This part is the bone of a robot's forearm. At its upper end it takes the elbow yoke's round spigot, 31.9 mm in diameter, which starts at a shoulder 51 mm from the elbow axis and is 16 mm long. Five M3 threads lie round the spigot, 8 mm below the shoulder: four at 45 degrees to the elbow axis, and one at the rear that also takes the cover's screw. At its lower end it holds a servo that turns the wrist: a cylinder of 31.95 mm, 60 mm long, with its output face 217 mm from the elbow axis and four M3 threads round its side, 16 mm back from that face.

The elbow can load it with 28 N m at peak. A flat cable runs inside, from the yoke to the servo's back. A plastic cover surrounds the forearm. At its narrow end, 209 to 214 mm from the elbow axis, it has a round hole of 36.4 mm that slips over this part and is steadied by it. It needs one fixing near the yoke.

Make it light, since the shoulder carries it at arm's length. 80 a year.

Both neighbours are round and 32 mm across, and a cable runs between them, so a tube does the whole job. I start from 6063 tube, 36 mm outside and 31 mm inside, cut to 163 mm. Each end is faced and bored to 32 mm on the lathe: 17 mm deep for the spigot and 58 mm for the servo. The step that remains keeps full wall in the middle, and the seats come out truly round, which drawn tube is not.

The servo's face stands 3 mm out of the end, so the turning wrist stays clear.

Four M3 screws hold each end, set at 45 degrees; a fifth hole at the yoke takes the cover's screw. That end is the weakest section. The 36/32 mm ring has a modulus of 1,720 mm³, and the five holes take about a fifth of it. At 28 N m the stress is about 20 MPa, so stiffness and seats decide the wall, not strength.

CAD program (OpenSCAD, mm):

```openscad
// Forearm spar. A tube, bored at its ends for the yoke's spigot and the twist servo.

$fn = 96;

FOREARM = 250;
CLEARANCE_3 = 3.4;
WRIST_SERVO_FOOT = 21;
SMALL_SERVO_D = 32;
FOREARM_SERVO_LENGTH = 60;  // longer by its brake
SMALL_SERVO_SIDE = 16;
YOKE_END = 51;
SPAR_D = 36;
SPAR_END = 214;
COLLAR_L = 12;
TURN_Z = FOREARM - WRIST_SERVO_FOOT - COLLAR_L;
SPAR_SCREWS_Z = -YOKE_END - 8;
SERVO_SCREWS_Z = SMALL_SERVO_SIDE - TURN_Z;
LEAD = 0.4;
eps = 0.1;

seat = SMALL_SERVO_D;
spigot = -YOKE_END - 17;
servo = FOREARM_SERVO_LENGTH + 1 - TURN_Z;

// Revolves a half section of [radius, z] about z.
module turned(points) {
    rotate_extrude() polygon(points);
}

// A plain radial hole, sunk from the spar's outside.
module bore(angle, z, d, depth) {
    rotate([0, 0, angle])
        translate([SPAR_D / 2 - depth, 0, z])
            rotate([0, 90, 0])
                cylinder(d = d, h = depth + eps);
}

difference() {
    turned([
        [SPAR_D / 2, -SPAR_END],
        [SPAR_D / 2, -YOKE_END],
        [seat / 2 + LEAD, -YOKE_END],
        [seat / 2, -YOKE_END - LEAD],
        [seat / 2, spigot],
        [(SPAR_D - 5) / 2, spigot],
        [(SPAR_D - 5) / 2, servo],
        [seat / 2, servo],
        [seat / 2, -SPAR_END + LEAD],
        [seat / 2 + LEAD, -SPAR_END]
    ]);

    for (z = [SPAR_SCREWS_Z, SERVO_SCREWS_Z], angle = [45 : 90 : 315])
        bore(angle, z, CLEARANCE_3, 3);

    // sleeve screw
    bore(90, SPAR_SCREWS_Z, CLEARANCE_3, 3);
}
```
